This lever turns a toy robot's head from its crankshaft. Datum: the robot's middle plane is Z 0, with Z to its left, X backward and Y up from the floor.

- Pivot: a fixed 7 mm sleeve at X 0, Y 92, standing out from the gearbox face at Z 20.5 to Z 28.4. It is 7 mm across at its tip and, with its draft, 7.17 mm at the gearbox face.
- Drive: a round lobe, 16 mm across and 2.5 mm off centre, turns about X 0, Y 113 at 70 rpm. It fills Z 20.8 to 24.4.
- Output: a radial slot, 4.65 mm wide and 7.95 mm long with closed round ends, in a lever on the neck. The neck's axis is vertical through X 0, Z 0; the slot lies at Y 152.7 to 156.7 and is centred 23.35 mm out. The head should turn about 18 degrees each way.
- Room: a leg's plate swings from Z 28.5 outward.

The neck lets go at 45 N mm, so the slot never pushes back with more than about 2 N. Bearings are greased. 60,000 a year.

The lobe's 2.5 mm throw acts 21 mm above the pivot, so the lever swings asin(2.5/21) = 6.8 degrees each way. At Y 155 that is 7.5 mm, and with the ball 22.7 mm out from the neck's axis it turns the head 18 degrees.

Loads are small: 2 N × 63 mm = 126 N mm at the pivot, and 6 N at the lobe. Moulded ABS, 2.95 mm thick, is ample.

The lobe runs in an oval opening 16.25 mm wide. It is 5.6 mm longer than wide, which takes up the lobe's rise and fall. A rim of about 3 mm closes it, so the lobe drives both ways without a spring.

The pivot's hub runs out to Z 28.25. That makes the bearing 7 mm long instead of 3. With 0.28 mm of play the tall lever can still tilt sideways by 0.28/7 = 0.04, or 2.3 degrees, which is 2.5 mm each way at the ball; a bearing 3 mm long would allow 6 mm. The slot's closed ends guide the top: they keep the ball's centre between 21.6 and 25.1 mm from the neck's axis.

At the top is a 4.4 mm ball. It can turn and slide in the slot as the lever leans, where a flat pin would jam.

The part in build123d (millimetres):

```python
"""Neck rocker. Its ball is shut in the slot of the neck's lever, which so guides its top."""

import math
from build123d import *

RIB_DRAFT = 0.6
PLAY = 0.25  # between mouldings that run on each other
SNUG = 0.05  # between mouldings that lie on each other
LEAD_IN = 0.3  # chamfer at the mouth of a bore and the tip of a pin
NECK_BALL, NECK_BALL_Y = 4.4, 155  # on top of the neck rocker
LEG_X = 30
HIP = 92
PLATE = 3
CRANK = 113
THROW = 2.5
CASE_HALF = 20.5
LOBE_D = 16
SLEEVE_D = 7


def lean(height, degrees=RIB_DRAFT):
    return abs(height) * math.tan(math.radians(degrees))


def peg(x, y, d, z0, z1, draft=RIB_DRAFT):
    """A round boss or core pin at x, y: d across at z0, and wider by its draft at z1."""
    plane = Plane((x, y, z0), x_dir=(1, 0, 0), z_dir=(0, 0, z1 - z0))
    if not draft:
        return Solid.make_cylinder(d / 2, abs(z1 - z0), plane)
    return Solid.make_cone(d / 2, d / 2 + math.copysign(lean(z1 - z0, abs(draft)), draft), abs(z1 - z0), plane)


def lead_in(x, y, d, z, way):
    """The chamfer at z of a bore d across that opens toward way."""
    return peg(x, y, d - LEAD_IN, z - way * 1.5 * LEAD_IN, z + way * LEAD_IN / 10, 45)


def both_sides(half):
    """A whole outline from its half on +X, which is given from the bottom up."""
    return half + [(-x, y) for x, y in half[::-1]]


LOBE_Z = CASE_HALF + 0.3
NECK_PLATE = LOBE_Z + 0.4  # the neck rocker's inner face
NECK_BALL_X = NECK_PLATE + (PLATE - SNUG) / 2

stalk = NECK_BALL_Y - NECK_BALL
with BuildPart() as rocker:
    with BuildSketch(Plane.XY.offset(NECK_PLATE)):
        with Locations((0, HIP)):
            Circle(SLEEVE_D / 2 + 2.4)
        Polygon(both_sides([(5, HIP), (5, stalk - 12), (2, stalk)]), align=None)
        with Locations((0, CRANK)):
            SlotCenterToCenter(2 * THROW + 0.6, LOBE_D + 6, rotation=90)
            SlotCenterToCenter(2 * THROW + 0.6, LOBE_D + PLAY, rotation=90, mode=Mode.SUBTRACT)
    extrude(amount=PLATE - SNUG)
    with Locations((0, NECK_BALL_Y, NECK_BALL_X)):
        Sphere(NECK_BALL / 2, rotation=(90, 0, 0))
        Cylinder(PLATE / 2 - 0.1, NECK_BALL + 1, rotation=(90, 0, 0), align=(Align.CENTER, Align.CENTER, Align.MIN))
    add(peg(0, HIP, SLEEVE_D + 3.4, LEG_X - PLATE / 2 - PLAY, LOBE_Z + 1))
    add([peg(0, HIP, SLEEVE_D + PLAY, LEG_X, LOBE_Z), lead_in(0, HIP, SLEEVE_D + 2 * PLAY, NECK_PLATE, -1)], mode=Mode.SUBTRACT)

result = rocker.part
```
